Small batteries must stay out of children's reach, so this cover closes a toy's cell bay, opens only with a screwdriver and keeps its screw. Lengths are from the bay's middle, depths from the floor of the recess in which it lies. The recess is 1.1 mm deep and 15.2 mm wide and runs from -14.6 to 18.9 mm; at the -14.6 mm end a pocket 6.4 mm wide and 2 mm deep reaches 2.5 mm under the toy's wall. An M2.5 screw (head 5.0 × 2.1 mm) enters an insert at 14.8 mm, 2.8 mm deep, in a 7.6 mm well that must also hold a 0.4 mm retaining washer. Three cells, 16.2 mm long together, lie across the middle with their tops 0.7 mm deep, and must not jump out of their contacts in a drop.

A tab at one end and a screw at the other need only one captive screw. The door is moulded in ABS, 1.1 mm thick to lie flush, with 0.1 mm of play all round.

The tab is 6 mm wide and reaches 1.5 mm under the toy's wall. It is as thick as the door and lies 0.1 mm below the door's underside, so it slips in when the door is tilted.

At the other end a cup goes 2.4 mm down into the well and leaves the 0.4 mm that the washer needs. Its 1.2 mm floor carries the screw's head, which ends 0.2 mm below the outer face, where nothing catches on it. The 2.9 mm hole lets the screw turn freely, while the washer below keeps it on the door.

A rib, 2 mm wide and 0.4 mm high, runs along the cells and leaves them only 0.3 mm to rise. Four low ribs outside give a thumb some grip.

The part in CadQuery (millimetres):

```python
"""Cell door. Its underside lies on z = 0, the middle of the bay on the origin."""

import math
import cadquery as cq


def slope(angle):
    return math.tan(math.radians(angle))


wall = 1.1
rib = 0.95
draft = 1
play = 0.1
seat = 1.2
cell_h = 5.4
cells = 3
door_x0, door_x1, door_half_width, door_screw_x, door_cup = -14.5, 18.8, 7.5, 14.8, 2.4
door_tab_half, door_tab_length, door_grips, door_grip_pitch = 3, 1.6, 4, 2.4
door_screw_d = 2.5
door_head_d = 5
door_well_d, door_clear_d = door_head_d + 0.4, door_screw_d + 0.4


def cone(x, y, z0, z1, d):
    """A round feature along z, d across at z0, widening upwards by the draft."""
    length = z1 - z0
    return cq.Workplane(
        obj=cq.Solid.makeCone(d / 2, d / 2 + length * slope(draft), length, cq.Vector(x, y, z0), cq.Vector(0, 0, 1))
    )


plate = (
    cq.Workplane("XY", origin=(door_x0, 0, 0))
    .box(door_x1 - door_x0, 2 * door_half_width, wall, centered=(False, True, False))
    .edges("|Z")
    .fillet(2)
)

cup = cone(door_screw_x, 0, -door_cup, 0, door_well_d + 2 * rib)

tab = (
    cq.Workplane("XZ")
    .polyline([
        (door_x0, 0),
        (door_x0, -play),
        (door_x0 - door_tab_length, -play),
        (door_x0 - door_tab_length, -play - wall),
        (door_x0 + wall, -play - wall),
        (door_x0 + wall, 0),
    ])
    .close()
    .extrude(door_tab_half, both=True)
)

bar = cq.Workplane("XY").rect(cells * cell_h, 2).extrude(-0.4)

well = cone(door_screw_x, 0, seat - door_cup, wall, door_well_d)
clearance = cq.Workplane("XY").center(door_screw_x, 0).circle(door_clear_d / 2).extrude(-5)

grips = (
    cq.Workplane("XY", origin=(0, 0, wall))
    .rarray(door_grip_pitch, 1, door_grips, 1)
    .slot2D(9, 1, 90)
    .extrude(0.4)
)

result = plate.union(cup).union(tab).union(bar).cut(well).cut(clearance).union(grips)
```
